The motor of a laboratory stirrer must lift off by hand, yet not spin round when it drives. Please design the ring it stands on.

The ring lies on four pillars, 7.5 mm thick, at a radius of 17 mm and at 60, 150, 240 and 330°. They have M4 threads in their tops, for M4 x 25 screws with 7 mm heads. The motor has four studs of 5 mm diameter and 18 mm length at a radius of 18.5 mm, at 15, 105, 195 and 285°. Their collars, 8 mm in diameter and 6 mm high, must come to rest 20 mm above the pillars and carry the motor's flat underside.

A coupling sleeve of 25 mm diameter turns in the middle. Beside the ring, a level probe leaves a radius of 30.5 mm and a condenser one of 39 mm. The load is 16 N of weight and 0.2 N m of torque. The ring is autoclaved with the vessel at 121 °C. We build 300 a year.

Gravity holds the motor down, so the ring needs no lock, but has to locate it and take its torque. Four plain 5.2 mm holes do both: the 5 mm studs drop in with 0.1 mm of play all round and lift out without a tool. With that play only two opposite studs may bear, and each then pushes with 200 / (2 x 18.5) = 5.4 N, which is little for a 5 mm stud.

The ring is 20 mm high, as the collars require, so the 18 mm studs stay within it. The M4 x 25 screws then reach 5 mm into the pillars through 4.3 mm holes.

A 26 mm bore leaves the sleeve 0.5 mm all round. It also leaves the 7 mm screw heads fully on metal, since their inner edge is at 13.5 mm. With an outside of 48 mm the stud holes lie midway across the ring, with 2.9 mm of wall on either side.

It is turned from 316L bar, which stands the steam, and drilled in a jig that keeps both hole patterns true to each other.

CAD program (FreeCAD, mm):

```python
"""Coupling ring. The pillars' tops are at z = 380; the motor's collars rest at z = 400."""

from math import cos, radians, sin

import FreeCAD as App
import Part
from FreeCAD import Vector

PILLAR_R, PILLAR_ANGLES, COUPLING_Z = 17, (60, 150, 240, 330), (380, 400)
PEG_R, PEG_ANGLES = 18.5, (15, 105, 195, 285)
DOWN = Vector(0, 0, -1)


def polar(r, angle):
    return r * cos(radians(angle)), r * sin(radians(angle))


def rod(d, z0, z1):
    return Part.makeCylinder(d / 2, z1 - z0, Vector(0, 0, z0))


def hole(at, along, d, depth):
    """A drilled hole."""
    return Part.makeCylinder(d / 2, depth, Vector(*at), along)


PILLARS, PEGS = [polar(PILLAR_R, a) for a in PILLAR_ANGLES], [polar(PEG_R, a) for a in PEG_ANGLES]
COUPLING_HOLES = [hole((*p, COUPLING_Z[1]), DOWN, d, 22) for d, places in ((4.3, PILLARS), (5.2, PEGS)) for p in places]

low, high = COUPLING_Z
ring = rod(48, low + 1, high - 0.5).multiFuse([
    Part.makeCone(46 / 2, 48 / 2, 1, Vector(0, 0, low)),
    Part.makeCone(48 / 2, 47 / 2, 0.5, Vector(0, 0, high - 0.5)),
]).removeSplitter()
ring = ring.cut(rod(26, low - 1, high + 1))
for h in COUPLING_HOLES:
    ring = ring.cut(h)

result = ring
Part.show(result)
```
